This thumb button holds a flush lock's spring-loaded handle down and lets it go when pressed.

All positions are from the axis of its 3 mm pivot pin; y toward the handle, z outward; mm.
- Trough: 25.5 wide at the face, z 13.5, narrowing 1° a side; floor z −4, ending at y 6, where a deeper pocket begins; rear wall y −16.
- Handle: its end stands at y 2, its back at z 6.5. A lip on it, 14 wide, has its top at z 10.5 and ends at y 0. Hold the lip down, and free it fully when pressed.
- Return spring: 6.5 diameter, on the floor at y −7.5, 14.5 long at rest and pushing with 11 N.
- Thumb force 5 to 25 N, gloves on.
- A 220 N pull on the handle's end must not depend on the spring alone.
- The button stands at most 1 mm proud of the face, and needs its own stops both ways.
- 100,000 a year, visible.

A rocker on the given pin can hook the lip with its front edge and be pressed at its back. It is a zinc die casting, buffed and chromed, since it shows.

The hook is 3 mm thick and overlaps the lip by about 1.5 mm. The pivot lies nearly straight below it, so a pull on the handle has only about 1 mm of lever to rock the button, and friction at the lip resists that. Rocking 13° carries the edge 0.8 mm clear of the lip.

Two cheeks, 2.5 mm thick, straddle the lip and turn on the pin. Their toes, in front of the pivot, rest on the trough's floor and stop the return. The underside slopes up behind, and its heel stops the stroke.

Two ribs, 0.4 mm high, show the thumb where to press. At 9.2 mm behind the pivot it needs 11 x 7.5 / 9.2 = 9 N to start. A spigot centres the spring.

The part in CadQuery (millimetres):

```python
"""Button."""

from math import cos, radians, sin
import cadquery as cq

draft_angle = 1
free = 0.2
face_w = 40
face_z = 4
floor_z = -13.5
hook_z = 1
pivot_z = -9.5
pin_d = 3
press_angle = 13
button_w, button_y, rib_y, rib_l = 24.2, (-13.3, 1.8), (-8, -10.4), 21
cheek_t, toe_y, spigot_d, spigot_h = 2.5, 5.4, 4.6, 2
spring_y = -7.5


def up(z):
    return cq.Workplane("XY", origin=(0, 0, z))


def down(z):
    """A sketch plane that faces the back of the lock."""
    return cq.Workplane(cq.Plane(origin=(0, 0, z), xDir=(-1, 0, 0), normal=(0, 0, -1)))


def span(width, y0, y1, r):
    """A rectangle on the centre line from y0 to y1, with corner radius r."""
    return (
        cq.Sketch()
        .push([(0, (y0 + y1) / 2)])
        .rect(width, y1 - y0)
        .reset()
        .vertices()
        .fillet(r)
        .reset()
    )


def cross_hole(part, y, z, d):
    """A pin hole right across the piece."""
    pin = cq.Workplane("YZ").center(y, z).circle(d / 2).extrude(face_w / 2, both=True)
    return part.cut(pin)


def button_block():
    """The button's outside, before it is hollowed. Its front edge is the hook over the handle's lip."""
    low = floor_z - pivot_z
    block = (
        up(low)
        .placeSketch(span(button_w, *button_y, 1.5))
        .extrude(face_z - floor_z, taper=draft_angle)
        .faces(">Z")
        .edges()
        .fillet(0.8)
    )
    # toes, which stop it on the floor of the trough
    toes = (
        up(low)
        .placeSketch(span(button_w, -toe_y, toe_y, 0.5))
        .extrude(3.6 - low, taper=draft_angle)
    )
    return block.union(toes)


def cast_button():
    low, top, hook, a = floor_z - pivot_z, face_z - pivot_z, hook_z - pivot_z, radians(press_angle)
    heel = (button_y[0], (low - button_y[0] * sin(a)) / cos(a))

    # ribs
    ribs = up(top).pushPoints([(0, y) for y in rib_y]).slot2D(rib_l, 1.5).extrude(0.4, taper=30)
    part = button_block().union(ribs)

    for y, z in ((button_y[0] + cheek_t, hook), (button_y[0] - 2, hook - 2.5)):  # hollow between the cheeks
        room = (
            up(low)
            .placeSketch(span(button_w - 2 * cheek_t, y - 0.5, toe_y + 2, 0.9))
            .extrude(z - low, taper=draft_angle)
            .faces(">Z")
            .edges()
            .fillet(0.5)
        )
        part = part.cut(room)

    # rocker: its heel ends the stroke
    rocker = (
        cq.Workplane("YZ")
        .polyline([(toe_y - 1.5, low), heel, (heel[0], low)])
        .close()
        .extrude(button_w, both=True)
    )
    spigot = down(hook).center(0, spring_y).circle(spigot_d / 2).extrude(spigot_h, taper=8)
    return part.cut(rocker).union(spigot)


result = cross_hole(cast_button(), 0, 0, pin_d + free)
```
